The front panel closes a transformer case and forms the lower edge of its air outlet. One electrician takes it off, straight forward, to reach the terminals. Datum: floor level under the middle of the panel's inner face, x right, y into the case, z up.

- **Side flanges:** front faces y 0, inner edges x ±271.5; 1/4 in screws at x ±282, z 165, 333, 501, 669.
- **Floor pan:** underside z 72; 1/4 in screws at x 0 and ±242, z 84.
- **Lid skirt:** lower edge z 771, from y -1 to -2.5.
- **Vent screen:** edge at y 53.5, z 721 to 722.5. No 12 mm finger may pass beside it.
- **Live lugs:** from y 27.5; they need 25.4 of air.
- **Fork truck:** forks should meet this panel's lower edge before the pan, with up to 166 × 9.81/2 = 814 N.

Drips fall now and then. We build 3,000 a year.

Warm air must leave at the top while drips and fingers stay out. It is punched from 1.5 mm DC01 sheet, its lip bent inward and up, and powder coated.

- **Lip:** it slopes up at 35°, so water runs back out, and ends in an upstand at z 738. That is 33 below the skirt's edge and 49.5 behind it, an opening of √(33² + 49.5²) = 59. A drop must slant more than 56° from the vertical to clear the upstand.
- **Reach:** the lip goes 50 in and passes the screen's edge at about 4.5.
- **Width:** the lip is 540 wide, 1.5 short of each side flange, so the panel pulls straight off. The flat, 590 wide, overlaps them.
- **Lower edge:** at z 70, 2 below the pan, so forks touch it first. If the three base screws took all 814 N, the sheet would see 814/(3 × 6.35 × 1.5) = 28 MPa. Lifting this way is still to be tested.
- **Screws:** eleven holes of 8.

CAD program (build123d, mm):

```python
"""Cover panel."""

import math
from collections import namedtuple
from build123d import *

both = (-1, 1)
case_bottom = 70
sheet, sheet_r = 1.5, 1.5
screw_hole = 8
base_screw_z = 84
base_screw_step = 242
Cover = namedtuple("Cover", "width opening screw_x screw_z screw_step screw_rows base_screws")
front_cover = Cover(width=590, opening=543, screw_x=282, screw_z=165, screw_step=168, screw_rows=4, base_screws=(-base_screw_step, 0, base_screw_step))
shoulder_z, lip_z = 683, 690
lip_run, lip_angle, lip_upstand = 50, 35, 13
lip_play = 1.5  # the lips end between the side flanges, so that the panels pull straight off


def bent(plane, points, t, r):
    """The section of a strip of thickness t whose middle line runs through the points, bent to the inside radius r (one for all bends, or a list)."""
    radii = r if isinstance(r, list) else [r] * (len(points) - 2)
    spots = [Vector(*p) for p in points]
    ways = [(b - a).normalized() for a, b in zip(spots, spots[1:])]
    normals = [Vector(-w.Y, w.X) for w in (ways[0], *ways, ways[-1])]
    mitres = [(a + b) * (t / 2 / (1 + a.dot(b))) for a, b in zip(normals, normals[1:])]
    with BuildSketch(plane) as section:
        with BuildLine():
            Polyline(*[p - m for p, m in zip(spots, mitres)], *[p + m for p, m in zip(spots, mitres)][::-1], close=True)
        make_face()
        for spot, mitre, before, after, inside in zip(spots[1:], mitres[1:], ways, ways[1:], radii):
            inward = mitre * math.copysign(1, before.cross(after).Z)
            for corner, radius in ((spot + inward, inside), (spot - inward, inside + t)):
                fillet(section.vertices().sort_by_distance(corner)[0], radius)
    return section.sketch


def flange_screw_levels(cover):
    return [cover.screw_z + k * cover.screw_step for k in range(cover.screw_rows)]


def screw_spots(cover):
    return [(s * cover.screw_x, z) for s in both for z in flange_screw_levels(cover)] + [(x, base_screw_z) for x in cover.base_screws]


cover = front_cover

m = sheet / 2
lip_top = lip_z + lip_run * math.tan(math.radians(lip_angle))
with BuildPart() as panel:
    with BuildSketch(Plane.XZ):
        with Locations((0, (case_bottom + shoulder_z) / 2)):
            Rectangle(cover.width, shoulder_z - case_bottom)
    extrude(amount=sheet)
    extrude(bent(Plane.YZ, [(-m, shoulder_z), (-m, lip_z), (lip_run - m, lip_top), (lip_run - m, lip_top + lip_upstand)], sheet, sheet_r), cover.opening / 2 - lip_play, both=True)
    with BuildSketch(Plane.XZ):
        with Locations(*screw_spots(cover)):
            Circle(screw_hole / 2)
    extrude(amount=sheet, mode=Mode.SUBTRACT)

result = panel.part
```
